- A fighting robot's lid lies loose on two side walls until it is screwed down. One strip under each end must centre it and take sideways knocks; two a year.
- The walls are 152 mm apart inside.
- Datum: the strip's centre. The lid above is 20 mm plastic with 5 mm pilot holes at ±62 mm across, for 6.3 mm tapping screws 38 mm long that come from below.
- At one end a lamp's tail passes through, 28 mm off centre and 2 mm toward the lid's edge. Its lock nut is 15 mm across flats and must sit against the lid.
- Both ends should take the same piece.

A block of the right length between the walls is all it takes. At 151 mm it leaves 0.5 mm at each end, close enough to place the lid's holes over their studs and still drop in by hand.

It is routed from 20 mm HDPE. A 38 mm screw then has 18 mm of thread in the lid and stops short of its top. The two holes are 6.6 mm, so the screws pull the strip up tight.

The lamp's nut measures 17.3 mm over its corners, so the hole round it is 19 mm. In a strip 30 mm wide that leaves 3.5 mm of plastic on the thin side, which is acceptable because the knocks go into the ends. The piece without a lamp keeps the hole, and one drawing covers both.

The model, in OpenSCAD:

```openscad
// Batten. The origin is the strip's centre in plan, but on its underside: z runs up to the lid, and x toward the lid's edge.

$fn = 96;

clear_m6 = 6.6;  // clearance hole
sheet = 20;  // HDPE of lid and battens
inside = 76;  // walls' inner faces from the middle
lid_x = 195;
// under the lid's ends, they locate it between the walls
batten_w = 30;
batten_screw_v = 62;
batten_lamp_hole = 19;
batten_x = lid_x - batten_w / 2;
lamp_at = [-182, -28];
batten_holes = [for (s = [1, -1]) [0, s * batten_screw_v]];
batten_lamp = [-lamp_at[0] - batten_x, -lamp_at[1]];
corner_r = 3;

module batten() {
    linear_extrude(sheet)
        difference() {
            offset(r = corner_r)
                square([batten_w - 2 * corner_r, 2 * inside - 1 - 2 * corner_r], center = true);
            for (p = batten_holes)
                translate(p) circle(d = clear_m6);
            translate(batten_lamp) circle(d = batten_lamp_hole);
        }
}

batten();
```
